- Turning axle of a motorcycle's one-sided rear hub. It carries the wheel and passes 1,000 N m to it.
- Datum: the face the wheel sits on; plus is away from the wheel.
- Wheel: 50 mm bore; five M10 bolts and, midway between them, five 12 mm pins on an 82.55 mm circle. The pins enter 12 mm.
- Bearing housing: starts at 20, with a 90 mm bore.
- Bearings, 50 mm bore: 29 to 49 and 101 to 124, with a loose spacer between.
- Drive carrier: 50 mm centring bore from 124 to 160, then a 30-tooth spline, module 1.5, 20 degrees, to 212.
- Self-locking M40 x 1.5 nut, 11 mm wide, from 212.
- Hub caps at -31 and 230, each on a central M6 screw.
- Loads: 9 kN across at 4; belt pull of 6.2 kN at 217.
- Wet, salty roads. 60 a year.

One nut should clamp carrier, bearings and spacer against one shoulder, so from the flange on, shoulder, seat, splines and thread step down in that order. I turn the axle from quenched and tempered 42CrMo4, hob the splines and grind the seats last. Against the salt it is zinc-plated before the seats are ground and the pin holes reamed; bearings, spacer, carrier and pins cover what this bares.

The flange is 108 mm across and 18 thick, which leaves 2 mm to the housing and gives the M10 bolts a full thread. A 58 mm shoulder meets the first bearing, with a 4 mm fillet into the flange. The seat is ground to 50.01 mm and runs on to 144, so that it also centres the carrier. Its corner at the shoulder has a radius of 0.6 mm, because no grinding wheel leaves a sharp one; the bearing's 1.1 mm corner clears it.

Between seat and splines the hob needs a run-out, a groove 40.5 mm in diameter with 4 mm corners. This is the weakest driven section. The torque gives 77 MPa of shear there and the belt, 73 mm away, about 70 MPa of bending, both low for this steel. A relief of 37.5 mm separates splines and thread. The wheel centres on a 12 mm long spigot of 49.95 mm.

The model, in CadQuery:

```python
"""Wheel axle.

Z points toward the wheel, against the brief's plus; the brief's datum, the face the wheel sits on, is at z = 4.
"""

from math import acos, cos, radians, sin, tan
import cadquery as cq

PITCH = {6: 1}
SLIP = 0.05
TAPPED = {"cap": 15}  # thread depths
RIM_T = 4
WHEEL_FACE = 40
RECESS = 5
BOLTS = 5
BOLT_R = 82.55 / 2
DOWEL_SEAT = 11.98
DOWEL_DEPTH = 13
AXLE_D, SEAT_D, FLANGE_D, FLANGE_T, SHOULDER_D, CAP_GAP = 50, 50.01, 108, 18, 58, 5  # the bearings' seat is ground to k5
SPIGOT_L = 12
NOSE_D = 20
PILOT_END = -140
BIG = (AXLE_D, 90, 20, 62.5)
BIG_Z = -45
MODULE = 1.5
SPLINES = 30
SPLINE_FROM = -205
SPLINE_TO = -160
NUT_THREAD = 40
RELIEF_D = 37.5
RELIEF_L = 4
RUN_OUT_D = 40.5
RUN_OUT_R = 4
PULLEY_Z = -198
BELT_W = 30
LIP_T = 3
PULLEY_FACE = PULLEY_Z - BELT_W - LIP_T
AXLE_NOSE, AXLE_END = WHEEL_FACE - RECESS - CAP_GAP, PULLEY_FACE + RECESS + CAP_GAP


def polar(r, angle):
    return r * cos(radians(angle)), r * sin(radians(angle))


def rims(*circles):
    """A filter for the circular edges given as (height z, diameter d)."""
    return lambda e: any(abs(e.Center().z - z) < 0.01 and abs(2 * e.radius() - d) < 0.01 for z, d in circles)


def turned(points):
    """The solid of a profile of (radius, z) points about the Z axis."""
    return cq.Workplane("XZ").polyline(points).close().revolve(360, (0, 0, 0), (0, 1, 0))


def drilled(d, depth):
    """The room of a blind hole under z = 0, with the drill's point."""
    return turned([(0, 0), (d / 2, 0), (d / 2, -depth), (0, -depth - d / 2 / tan(radians(70)))])


def tapped(m, depth):
    """The room of a blind thread, drilled three pitches deeper."""
    pitch = PITCH[m]
    thread = cq.Workplane("XY").circle(m / 2).extrude(-depth)
    return thread.union(drilled(m - pitch, depth + 3 * pitch))


def spline():
    """The involute spline's outline, 20 degrees."""
    pitch, base = MODULE * SPLINES / 2, MODULE * SPLINES / 2 * cos(radians(20))
    root, tip = pitch - 1.25 * MODULE, pitch + MODULE
    roll = lambda r: tan(acos(min(base / r, 1))) - acos(min(base / r, 1))
    half = lambda r: 90 / SPLINES + (roll(pitch) - roll(r)) / radians(1)
    flank = [(r, half(r)) for r in (root, pitch - MODULE / 2, pitch + MODULE / 4, tip)]
    tooth = [(r, -a) for r, a in flank] + flank[::-1]
    return [polar(r, a + 360 * k / SPLINES) for k in range(SPLINES) for r, a in tooth]


def axle_blank():
    back, spigot = RIM_T - FLANGE_T, RIM_T + SPIGOT_L
    steps = [
        (NOSE_D, AXLE_NOSE, spigot),
        (AXLE_D - SLIP, spigot, RIM_T),
        (FLANGE_D, RIM_T, back),
        (SHOULDER_D, back, BIG_Z + BIG[2]),
        (SEAT_D, BIG_Z + BIG[2], PILOT_END),
        (MODULE * (SPLINES + 2), PILOT_END, SPLINE_FROM),
        (RELIEF_D, SPLINE_FROM, SPLINE_FROM - RELIEF_L),
        (NUT_THREAD, SPLINE_FROM - RELIEF_L, AXLE_END),
    ]
    profile = [(d / 2, z) for d, top, bottom in steps for z in (top, bottom)]
    blank = turned([(0, AXLE_NOSE)] + profile + [(0, AXLE_END)])
    blank = (
        blank.edges("%CIRCLE")
        .filter(rims((AXLE_NOSE, NOSE_D), (spigot, AXLE_D - SLIP), (AXLE_END, NUT_THREAD), (RIM_T, FLANGE_D), (back, FLANGE_D)))
        .chamfer(1.2)
    )
    blank = blank.edges("%CIRCLE").filter(rims((PILOT_END, SEAT_D))).chamfer(0.4)
    blank = blank.edges("%CIRCLE").filter(rims((back, SHOULDER_D))).fillet(4)
    blank = blank.edges("%CIRCLE").filter(rims((BIG_Z + BIG[2], SEAT_D))).fillet(0.6)  # for the grinding wheel; clears the bearing's 1.1 corner

    # the hob's run-out
    width = PILOT_END - SPLINE_TO
    run_out = (
        cq.Sketch()
        .push([(RUN_OUT_D / 2 + AXLE_D / 2, SPLINE_TO + width / 2)])
        .rect(AXLE_D, width)
        .reset()
        .vertices()
        .fillet(RUN_OUT_R)
    )
    return blank.cut(cq.Workplane("XZ").placeSketch(run_out).revolve(360, (0, 0, 0), (0, 1, 0)))


spline_gaps = (
    cq.Workplane("XY", origin=(0, 0, SPLINE_FROM))
    .circle(AXLE_D / 2)
    .polyline(spline())
    .close()
    .extrude(SPLINE_TO + RUN_OUT_R - SPLINE_FROM)
)
axle = axle_blank().cut(spline_gaps)

flange = cq.Workplane("XY", origin=(0, 0, RIM_T))
axle = axle.cut(flange.polarArray(BOLT_R, 0, 360, BOLTS).circle(10 / 2).extrude(-FLANGE_T))

dowel = drilled(DOWEL_SEAT, DOWEL_DEPTH)
for k in range(BOLTS):
    x, y = polar(BOLT_R, 180 / BOLTS + 360 * k / BOLTS)
    axle = axle.cut(dowel.translate((x, y, RIM_T)))

cap_thread = tapped(6, TAPPED["cap"])
axle = axle.cut(cap_thread.translate((0, 0, AXLE_NOSE)))
axle = axle.cut(cap_thread.rotate((0, 0, 0), (1, 0, 0), 180).translate((0, 0, AXLE_END)))

result = axle
```
